Between a quadcopter's flat metal belly and its strapped-on 0.88 kg battery, something must stop the battery from sliding and keep it off the screw heads. Positions are in mm from the belly's centre, nose to -y: M3 button heads, 5.7 across and 1.65 high, stand down at (±15.25, ±15.25), M2 heads end at y -40.3, strap windows begin at x ±29.5, and two lugs each side, from x 36 outward, stand 3 below the belly. Air openings in the belly should stay open: a 15 mm circle at the centre, and hexagons at (±12, 40), (0, 60.5) and (0, 91), 13, 17 and 15.5 across corners, and two slots 2.6 wide at x ±23.2, from y -24 to 24. Inside the belly the battery strap, 20 wide and 2 thick, already covers the slots' middle and the whole circle; the craft flies in dry, dusty air, and 800 are needed a year.

Grip and clearance are the whole task, so this is a flat piece of self-adhesive rubber, cut on a steel-rule die. A die is cheap enough for 800 a year and cuts outline and openings in one stroke.

It is 6 thick. 3 would clear the 1.65 screw heads, but bring the pad only level with the lugs. These are hard plastic, so a battery wide enough to reach them, over 72, would rest on them and hardly press on the rubber, which then could not grip. The strap, too, passes between such a battery and the lugs, and together they take 3 + 2 = 5. At 6, the pad stands 1 proud of both.

The pad is 42 wide and starts at y -37.5, behind the M2 heads. Four notches, from y ±9.5 to ±24, run in to x ±10.5, which leaves 1.9 beside the M3 heads and a neck 21 wide. Between the notches, wings reach out to x 27 for more grip and stop 2.5 short of the strap windows. They cover the belly's slots only from y -9.5 to 9.5, where the strap lies anyway.

The openings repeat the belly's circle and hexagons. The battery would shut every opening that it covers if none reached the edge, so each hexagon has one gap 8 wide: from the outer two and the one at y 60.5 sideways to the pad's side, and from the last one back to the pad's point. One gap each keeps the pad in one piece. At 6 thick, each hexagon breathes through 8 x 6 = 48 mm², which is less than its own area. The circle stays shut in flight: the strap lies over it from y -10 to 10, and no gap in the pad can change that. The outline's corners have a radius of 1.

CAD program (build123d, mm):

```python
"""Battery pad."""

from math import cos, radians, sin
from build123d import *

MIDDLE_VENT = 15
HEX_VENTS, HEX_R = [(0, -112, 11), (12, 40, 13), (-12, 40, 13), (0, 60.5, 17), (0, 91, 15.5)], 2  # x, y, across the corners
PAD_T, PAD_HALF, PAD_FRONT, PAD_REAR, PAD_POINT, PAD_WING, PAD_NOTCH, PAD_R = 6, 21, -37.5, 93.5, 103, (27, 9.5), (10.5, 24), 1
PAD_GAP, GAP_TURNS = 8, (0, 180, 0, 90)  # width of the gap from each hexagon to the pad's edge, and its angle from x


def both_sides(points):
    """A closed outline from its left half."""
    return [*points, *((-x, y) for x, y in reversed(points) if x)]


def hex_corners(x, y, across):
    return [(x + across / 2 * cos(radians(a)), y + across / 2 * sin(radians(a))) for a in range(0, 360, 60)]


def outline(points, radius=0):
    """A polygon with rounded corners, as a sketch."""
    if sum(a[0] * b[1] - a[1] * b[0] for a, b in zip(points, [*points[1:], points[0]])) < 0:
        points = points[::-1]
    with BuildSketch() as sketch:
        Polygon(*points, align=None)
        if radius:
            fillet(sketch.vertices(), radius)
    return sketch.sketch


PAD_EDGE = both_sides([(PAD_HALF, PAD_FRONT), (PAD_HALF, -PAD_NOTCH[1]), (PAD_NOTCH[0], -PAD_NOTCH[1]), (PAD_NOTCH[0], -PAD_WING[1]), (PAD_WING[0], -PAD_WING[1]), PAD_WING,
                       (PAD_NOTCH[0], PAD_WING[1]), PAD_NOTCH, (PAD_HALF, PAD_NOTCH[1]), (PAD_HALF, PAD_REAR), (0, PAD_POINT)])
PAD_VENTS = [vent for vent in HEX_VENTS if vent[1] > PAD_FRONT]

with BuildPart() as part:
    with BuildSketch() as pad:
        add(outline(PAD_EDGE))
        with Locations(*(Location((x, y, 0), (0, 0, turn)) for (x, y, _), turn in zip(PAD_VENTS, GAP_TURNS))):
            Rectangle(PAD_HALF + 1, PAD_GAP, align=(Align.MIN, Align.CENTER), mode=Mode.SUBTRACT)  # lets the hexagon breathe past the battery
        fillet(pad.vertices(), PAD_R)
        Circle(MIDDLE_VENT / 2, mode=Mode.SUBTRACT)
        for vent in PAD_VENTS:
            add(outline(hex_corners(*vent), HEX_R), mode=Mode.SUBTRACT)
    extrude(amount=PAD_T)

result = part.part
```
